Inside a pipette's PVDF shaft lies a rubber seal that has to be held down evenly. The part that holds it also seats the piston's return spring. Heights are from the shaft's inner floor.

- Seal: lies in a recess 10.2 mm across and 1.0 mm deep in that floor. The seal's flange is 1.2 mm thick and must be pressed flush.
- Shaft: above the floor there is an M13 x 1 thread, through which the part must drop. 11.9 mm is clear.
- Guide tube: screws down on the part. Its end face is at 1.2, with a 10.06 mm bore.
- Return spring: 7.8 mm inside and 9 mm outside, pressing with up to 6.1 N. It stands at 1.2 and should be centred.
- Piston: 4.5 mm, running through the middle. It comes in from above with an end 3.7 mm across.

A stab into a tip rack sends 90 N from the shaft through this part to the guide tube. Users take it out to clean and grease the seal, and autoclave it at 121 °C. Annual quantity is 40,000.

A flat ring that seats on hard plastic sets the seal's squeeze by its position, however tightly the guide tube is screwed down. I mould it in PVDF. It expands with the shaft in steam and bears ethanol.

- **Flange:** 11.8 mm across, to drop through the thread and rest on the floor outside the 10.2 mm recess. It is 1.2 mm thick, as the guide tube's end requires. The seal is pressed from 1.2 to 1.0 mm, or 17%.
- **Stab:** the ring outside the recess is about 26 mm², so 90 N gives 3.5 MPa.
- **Collar:** 7.4 mm across at its foot, rising 1.6 mm above the flange. It centres the foot of the 7.8 mm spring. Above the collar, the guide tube's bore keeps the spring off the piston: the spring can shift 0.53 mm in it, and has 1.65 mm a side round the piston.
- **Bore:** 4.7 mm, 0.1 mm a side round the piston, so the rubber is well covered. The top opens to 5.6 mm, which leads the piston in.
- **Gate:** on a small flat on the rim, where its stub can't catch the thread.

The part in build123d (millimetres):

```python
"""Retainer."""

from build123d import *

GATE_SINK = 0.5
RETAINER_R = 5.9
RETAINER_T = 1.2


def half_section(*points):
    """A face in XZ through (radius, height) points, to revolve."""
    return Face(Wire.make_polygon([(r, 0, z) for r, z in points]))


def gate_flat(r, z, h):
    """A flat on a rim, so that the gate's vestige doesn't rub."""
    return Solid.make_box(1, 2 * r, h, Plane((r - GATE_SINK, -r, z)))


with BuildPart() as retainer:
    revolve(half_section((2.35, 0), (RETAINER_R, 0), (RETAINER_R, RETAINER_T), (3.7, RETAINER_T), (3.6, 2.8), (2.8, 2.8), (2.35, 1.8)), Axis.Z)
    add(gate_flat(RETAINER_R, 0, RETAINER_T), mode=Mode.SUBTRACT)

result = retainer.part
```
